A link carries the motion of an actuator's arm to the elevator's horn, along the boom of a 16 g aircraft. The datum is the hole in the arm, with the elevator at neutral.

- The horn's hole lies 57.3 mm aft and 1.5 mm higher.
- Both holes are 0.45 mm wide and run across the aircraft, through plates 0.8 mm thick whose inner faces lie in one plane. The link passes on the inner side.
- Arm and horn swing up to 20° each way, so both ends must turn freely.
- Force: 0.045 N, push and pull.
- A soft sleeve, 1.0 mm long, goes on each end outside the plate and keeps it in.
- Every tenth of a gram in the tail counts.
- 20 a year, fitted by hand.

Pushing is the harder case, since a thin link buckles. Steel wire of 0.4 mm over 57.3 mm buckles at π²EI/L² = 0.7 N, some fifteen times the force here. It also fits the 0.45 mm holes directly, so the link needs no end fittings. Stainless steel 304 wire stays bright indoors and bends cold.

Each end is an L bend, both to the same side, because the two holes are parallel. The distance between the legs is √(57.3² + 1.5²) = 57.32 mm.

The bend has a radius of 0.6 mm. The wire therefore runs 0.65 mm inside the plates, so that only the straight part of the leg lies in the hole and the curve can't jam. From the wire's axis the leg then needs 0.65 mm of stand-off, 0.8 mm of plate, 0.05 mm of play and 1.0 mm of sleeve. At 2.7 mm it ends 0.2 mm beyond the sleeve.

The part in CadQuery (millimetres):

```python
"""Elevator pushrod."""

from math import hypot
import cadquery as cq

LEVER_Y = 134.3
LEVER_Z = -4.3
LEVER_ARM = 6.6
WIRE_D = 0.4
WIRE_BEND_R = 0.6
WIRE_LEG = 2.7
PUSHROD_Z = LEVER_Z + LEVER_ARM
POST_Y = 190
HINGE_GAP = 1.6
STAB_Z = -2.0
HINGE_Y = POST_Y + HINGE_GAP
ELEVATOR_HORN = 5.8
PUSHROD_RUN = HINGE_Y - LEVER_Y
ELEVATOR_RISE = STAB_Z + ELEVATOR_HORN - PUSHROD_Z
ELEVATOR_PUSHROD = hypot(PUSHROD_RUN, ELEVATOR_RISE)
length = ELEVATOR_PUSHROD

path = (
    cq.Workplane("XY")
    .moveTo(WIRE_LEG, 0)
    .lineTo(WIRE_BEND_R, 0)
    .tangentArcPoint((0, WIRE_BEND_R), relative=False)
    .lineTo(0, length / 2)
    .lineTo(0, length - WIRE_BEND_R)
    .tangentArcPoint((WIRE_BEND_R, length), relative=False)
    .lineTo(WIRE_LEG, length)
    .wire()
)

result = (
    cq.Workplane("YZ", origin=(WIRE_LEG, 0, 0))
    .circle(WIRE_D / 2)
    .sweep(path, clean=False)
)
```
